- Lifts the lower die of a hand-pumped press by 30 mm. Heights are from its foot, ram down.
- A fixed iron cap guides it: bore 32 H8, from 37.5 to 79 high. Its O-ring and backup ring seal the ram from 65.5 to 70.5, and a wiper above the bore reaches 87. The cap's lower face must end the stroke. The cylinder round it has a 38 mm bore.
- The die holder bears on its top face at 104.5, with a socket 29 mm across and 14.5 deep.
- Inside it works a return spring 22 mm across, hung from a fixed rod whose 22 mm head reaches 89.5. The spring's seat screws into the foot by an M24 x 1 thread, 7 long.
- Air leaves at the top through an M8 x 1 screw. Its head and washer, 11.9 across and 6.5 high together, stay below the top face. The ram must be held against its key.
- Load 19.6 kN, oil at 25 MPa.
- 300 a year.

The bore fixes the rod at 32 mm less 0.04 for running. It slides through a seal, so I turn it from C45, grind it and hard-chrome it.

The cap's face is 37.5 high and the stroke is 30, so a collar must end at 7.5. I make it 36 mm across, inside the 38 mm cylinder. With full oil pressure against the stop it bears at about 135 MPa.

The hollow is 23 mm, which clears the spring by 0.5 a side. It leaves a 4.5 mm wall, and about 3.2 where the outside tapers to the 29 mm spigot. There the hoop stress is about 105 MPa at 25 MPa.

The roof starts at 90.5, 1 mm over the rod's head, and is 7 mm thick for the M8 x 1 thread. Above it a recess 12 across and 7 deep sinks the bleed screw. Two flats 27 apart at the top take a spanner while the screw is turned.

CAD program (FreeCAD, mm):

```python
"""Ram. Its hollow holds the return spring, and is bled through its roof."""

import FreeCAD as App
import Part
from FreeCAD import Vector

RUN = 0.04  # running or locating clearance, taken off the shaft
BREAK = 0.3
EDGE = 0.5
BEVEL = 1
UNDERCUT_DEPTH = 0.3
RAM_D, RAM_L, RAM_COLLAR_D, RAM_COLLAR_H, RAM_HOLLOW, RAM_ROOF = 32, 104.5, 36, 7.5, 23, 7
RAM_TOP_D, RAM_TOP_L, RAM_TAPER, RAM_RELIEF, RAM_FLATS, RAM_FLATS_H = 29, 13.5, 4, 2, 27, 6.5
SPRING_SEAT_THREAD = 24
SPRING_SEAT_TAPPED = 9
BLEED_THREAD = 8
BLEED_SINK_D = 12
BLEED_SINK = 7


def outline(points):
    corners = [Vector(p[0] / 2, 0, p[1]) for p in points]
    path = []
    for k, (point, corner) in enumerate(zip(points, corners)):
        beside = corners[k - 1], corners[(k + 1) % len(corners)]
        path += [corner + (other - corner).normalize() * point[2] for other in beside] if len(point) > 2 else [corner]
    return Part.Face(Part.makePolygon(path + path[:1]))


def step(d, start, end):
    return [(d, start), (d, end)]


def plain_relief(d, shoulder, width):
    """A square grinding relief above a shoulder."""
    return [*step(d - 2 * UNDERCUT_DEPTH, shoulder, shoulder + width), (d, shoulder + width)]


d, top, neck, sunk = RAM_D - RUN, RAM_TOP_D - RUN, RAM_L - RAM_TOP_L, RAM_L - BLEED_SINK
profile = outline([(SPRING_SEAT_THREAD, 0, BREAK), (RAM_COLLAR_D, 0, BEVEL), (RAM_COLLAR_D, RAM_COLLAR_H, BREAK), *plain_relief(d, RAM_COLLAR_H, RAM_RELIEF),
                   (d, neck - RAM_TAPER), (top, neck), (top, RAM_L, EDGE), *step(BLEED_SINK_D, RAM_L, sunk), *step(BLEED_THREAD, sunk, sunk - RAM_ROOF),
                   *step(RAM_HOLLOW, sunk - RAM_ROOF, SPRING_SEAT_TAPPED), (SPRING_SEAT_THREAD, SPRING_SEAT_TAPPED)])
ram = profile.revolve(Vector(0, 0, 0), Vector(0, 0, 1), 360)
for x in (-RAM_FLATS / 2 - RAM_TOP_D, RAM_FLATS / 2):  # a spanner holds the ram here against the bleed screw's key
    ram = ram.cut(Part.makeBox(RAM_TOP_D, RAM_TOP_D, RAM_FLATS_H, Vector(x, -RAM_TOP_D / 2, RAM_L - RAM_FLATS_H)))

result = ram
Part.show(result)
```
